Inside a vibrating solar toy, a motor lies just below a solar panel. Something has to fill the gap, steady both, and guide the panel to the middle as it is lowered onto its glued seat.

Measured in mm, with x from the panel's front edge and depth from its flat underside:

- The motor is a cylinder of 6 diameter, lying along x from 12.3 to 24.3 on the centreline, its crown 0.7 deep.
- Side walls stand 8.0 apart at x = 16 and 7.6 apart at x = 23.
- Columns fill the corners ahead of x = 15.3; a wall closes the space at x = 24.3.
- Ribs beside the motor come up to 1.05 deep.
- The motor shakes with 0.13 N at 150 Hz. Glue elsewhere carries the handling loads.
- The toy may reach 60 °C.

Yearly need: 200,000.

The gap over the motor's crown is 0.7 mm and varies with three parts, so the filler has to be soft. Double-sided foam tape, 1 mm thick, is squeezed by 0.3 mm on the crown and sticks to both panel and motor without another glue step. Its underside stays 0.05 mm above the ribs.

At 7.4 mm wide it enters between the side walls with 0.3 mm to spare a side at the front and about 0.1 mm at the rear. That is close enough to centre the panel while the glue is wet.

It is square, so it can be stuck on any way round. Centred at x = 19.2, it runs from 15.5 to 22.9 and clears the columns by 0.2 mm. Corners of 0.5 mm radius help it past the walls. A steel-rule die cuts it from strip.

The model, in FreeCAD:

```python
"""Pad. The origin is the middle of its underside, at x = 19.2 and 1 mm deep in the toy; z points up to the panel."""

import FreeCAD as App
import Part
from FreeCAD import Vector

PAD_T = 1
PAD_CORNER = 0.5
PAD_SIZE = 7.4  # so that it drops between the rims and centres the panel

pad = Part.makeBox(PAD_SIZE, PAD_SIZE, PAD_T, Vector(-PAD_SIZE / 2, -PAD_SIZE / 2, 0))
upright_edges = [e for e in pad.Edges if e.BoundBox.ZLength > PAD_T / 2]
pad = pad.makeFillet(PAD_CORNER, upright_edges)

result = pad
Part.show(result)
```
